Design the housing that lets a gripper's post swivel under the end of a lifting arm. The spindle is fixed above and points down; the housing turns on it and carries the post.

Heights are from the post's top plate, which is 12 thick, 108 in diameter, and bolted up from below by four M8 × 25 screws at a radius of 45. Two taper roller bearings, 35 × 62 × 18, stand at 17 to 35 and 94 to 112, their cones' wide ends outwards. A 52 mm lock nut sits under the lower one, and the spindle ends at 6. A 45 × 62 × 8 seal closes the top, at 115 to 123. On the top face lies a 5 mm brake disc with four countersunk M5 × 12 screws at a radius of 35.5, each midway between two of the M8 screws: the disc also carries the swivel's stop, so this angle counts.

The worst load is 775 N m of bending and 1.9 kN downwards. Sixty a year.

The bearings stand 77 mm apart, so 775 N m puts about 10 kN on each. Both cups therefore rest on solid shoulders, where the bore narrows from 62 to 54.

The upper seat is 29 deep and takes its cup and the seal in one bore. The lower seat is 35 deep, so nut and spindle end disappear inside and the post's plate closes it; no second seal is needed.

The barrel is 80 mm outside, a 9 mm wall that also has room for the disc's M5 threads. At the foot it widens to a 108 mm flange, 13 thick, with four M8 threads through it. The worst screw sees about 2 × 775 / (4 × 0.045) + 1900 / 4 = 9100 N, within an M8's preload.

Everything is round, so I turn it from S355 hollow bar. Flange and both seats are one piece, with no weld to pull the bearings out of line.

The part in CadQuery (millimetres):

```python
"""Tool hub."""

import cadquery as cq

TOOL_BEARING = (35, 62, 18, 18, 14, 6.3, 20, 14.5, 1)  # 32007
CUP_FIT = 0.05
HUB_D = 80
HUB_H = 123
HUB_FLANGE_D = 108
HUB_FLANGE_T = 13
HUB_BOLT_R = 45
HUB_BORE = 54
HUB_SEATS = (35, 29)  # depth of the lower and upper seat
TOOL_DISC_SCREW_R = 35.5
METRIC = {4: (0.7, 7, 3, 7, 3.2), 5: (0.8, 8.5, 4, 8, 4.7), 6: (1, 10, 5, 10, 5.2), 8: (1.25, 13, 6, 13, 6.8), 10: (1.5, 16, 8, 16, 8.4), 12: (1.75, 18, 10, 18, 10.8), 16: (2, 24, 14, 24, 14.8), 20: (2.5, 30, 17, 30, 18)}


def section(*corners):
    """Half section of a turned piece from corners (diameter, z) or (diameter, z, chamfer)."""
    spots, points = [cq.Vector(c[0] / 2, c[1]) for c in corners], []
    for k, corner in enumerate(corners):
        sides = (spots[k - 1], spots[(k + 1) % len(spots)]) if len(corner) > 2 else ()
        points += [spots[k] + (side - spots[k]).normalized() * corner[2] for side in sides] or [spots[k]]
    return [(p.x, p.y) for p in points]


def blind_thread(places, d, depth, pitch=None):
    """A tapped hole, drilled three pitches deeper."""
    pitch = pitch or METRIC[d][0]
    return places.cboreHole(round(d - pitch, 1), d, depth, depth + 3 * pitch)


def bearing_housing(outside, high, seat, seats, bore):
    """Corners of a housing with a cup seat at each end."""
    return [(outside, high, 1), (seat, high, 0.5), (seat, high - seats[1]), (bore, high - seats[1]), (bore, seats[0]), (seat, seats[0]), (seat, 0, 0.5)]


# seats for two 32007 cups and the seal
hub = (
    cq.Workplane("XZ")
    .polyline(section((HUB_FLANGE_D, 0, 0.5), (HUB_FLANGE_D, HUB_FLANGE_T, 0.5), (HUB_D, HUB_FLANGE_T), *bearing_housing(HUB_D, HUB_H, TOOL_BEARING[1] - CUP_FIT, HUB_SEATS, HUB_BORE)))
    .close()
    .revolve(360, (0, 0, 0), (0, 1, 0))
)
hub = (
    hub.faces("<Z")
    .workplane(origin=(0, 0, 0))
    .polarArray(HUB_BOLT_R, 0, 360, 4)
    .hole(8, HUB_FLANGE_T + 1)
)
hub = blind_thread(
    hub.faces(">Z").workplane(origin=(0, 0, HUB_H)).polarArray(TOOL_DISC_SCREW_R, 45, 360, 4),
    5,
    9,
)

result = hub
```
